- As a circuit breaker is lowered out of its cell, a cam in the cell turns a 16 mm shaft. This lever on the shaft releases the latch that holds the charged closing springs.
- It works through an 8 mm dowel, 30 mm from the shaft's axis and parallel to it.
- At rest the dowel stands 43° above level toward the rear, 0.5 mm under the latch's foot. A turn of 17° lifts the foot far enough.
- The lever runs outside a steel plate, 0.5 mm from its face. The dowel passes through a curved slot in the plate, whose ends limit the swing, and meets the latch 35 to 45 mm beyond the lever.
- Load: an estimated 60 N on the dowel.
- Indoors; used each time the breaker is lowered.
- 150 a year.

The lever turns a small rotation of the shaft into a lift on the far side of a plate. The forces are low: 60 N at 30 mm is at most 1.8 N·m. Mild steel is enough. The lever is cut from plate by laser, then drilled and reamed in a jig and zinc plated.

Its thickness of 15 mm comes from the dowel. The latch presses about 40 mm beyond the lever, which tries to tilt the dowel with 60 N x 40 mm = 2.4 N·m. A seat nearly two diameters long holds it straight. The seat is reamed slightly under 8 mm, so the dowel is pressed in.

The hub is 28 mm across, with 6 mm of steel round the shaft. A 5 mm spring pin goes through the middle of its thickness and the shaft, so the lever can't slip and leave the springs charged. From the hub the sides taper to an 18 mm eye, which leaves 5 mm round the dowel.

CAD program (OpenSCAD, mm):

```openscad
// Discharge lever. As the breaker is lowered trip-free, a cam in the cell turns it; its dowel lifts the close latch, and the cam shaft turns without closing the contacts.
// Drawn with the arm level toward the rear (+y); at rest in the breaker it stands turned 43° up. The face at x = LEVER_T looks at the plate.

$fn = 96;

REAMED_UNDER = 0.02;
LEVER_T = 15;
DOWEL_D = 8;
DOWEL_SEAT = DOWEL_D - REAMED_UNDER;
SMALL_HUB_R = 14;
INTERLOCK_D = 16;
DISCHARGE_R = 30;

reach = DISCHARGE_R;
boss = 9;
hole = DOWEL_SEAT;
hub = SMALL_HUB_R;
bore = INTERLOCK_D;
pin = 5;

// A lever: a row of circles [u, v, radius], joined by their tangents.
module arms(chain) {
    for (i = [0 : len(chain) - 2])
        hull()
            for (c = [chain[i], chain[i + 1]])
                translate([c[0], c[1]])
                    circle(r = c[2]);
}

difference() {
    // The profile is in (y, z) and runs along x.
    rotate([90, 0, 90])
        linear_extrude(height = LEVER_T)
            difference() {
                arms([[0, 0, hub], [reach, 0, boss]]);
                circle(d = bore);
                translate([reach, 0])
                    circle(d = hole);
            }

    // A hole square to x through the hub.
    translate([LEVER_T / 2, 0, 0])
        cylinder(d = pin, h = 3 * hub, center = true);
}
```
